A cutting gantry's drag chain lies in a sheet-metal trough on a concrete floor. We need the piece that holds the trough down wherever two lengths meet, and at both ends of the run.

The trough is a channel 154 mm wide, of 2 mm sheet. Take the joint's middle as datum: each length has two 6.6 mm holes in its floor, 17 mm from the joint and 64 mm to either side of the centre line. M6 × 12 screws go in from above. The site crew sets M10 floor anchors, and must be able to reach them with the trough in place.

The chain rests in the trough, and somebody will step in it. Scale and dust collect around it. Quantity: 360 a year.

The piece lies flat on concrete, so a footstep only squeezes it; thread depth and access decide its size. It is S235 flat bar, 60 × 12 mm, sawn to 240 mm, then drilled and tapped.

Four M6 threads sit at ±64 and ±17 mm, so one bearer holds the ends of both lengths and keeps them in line. They are tapped because nobody can hold a nut underneath. The screw reaches 10 mm past the sheet, and the 12 mm thickness keeps its tip off the floor.

The two 11 mm anchor holes are at ±100 mm. That puts them 23 mm outside the trough's walls, where a socket can reach them, and leaves 14.5 mm of steel between hole and end. The bearer is symmetrical both ways, so it cannot be laid the wrong way round.

The model, in FreeCAD:

```python
"""Trough bearer."""

import FreeCAD as App
import Part
from FreeCAD import Vector

BEARER_L, BEARER_W, BEARER_T, BEARER_SCREWS, BEARER_ANCHOR_X = 240, 60, 12, (128, 34), 100
CLEARANCE = {3: 3.4, 4: 4.5, 5: 5.5, 6: 6.6, 8: 9, 10: 11, 12: 13.5, 16: 17.5, 20: 22}
SIDES = (-1, 1)


def grid(width, height):
    return [(sx * width / 2, sy * height / 2) for sx in SIDES for sy in SIDES]


def rods(diameter, length, points):
    return [Part.makeCylinder(diameter / 2, length, Vector(x, y, 0)) for x, y in points]


def make_trough_bearer():
    bearer = Part.makeBox(BEARER_L, BEARER_W, BEARER_T, Vector(-BEARER_L / 2, -BEARER_W / 2, 0))
    holes = rods(CLEARANCE[10], BEARER_T, [(s * BEARER_ANCHOR_X, 0) for s in SIDES])  # for the site's floor anchors
    holes += rods(6, BEARER_T, grid(*BEARER_SCREWS))
    return bearer.cut(holes)


result = make_trough_bearer()
Part.show(result)
```
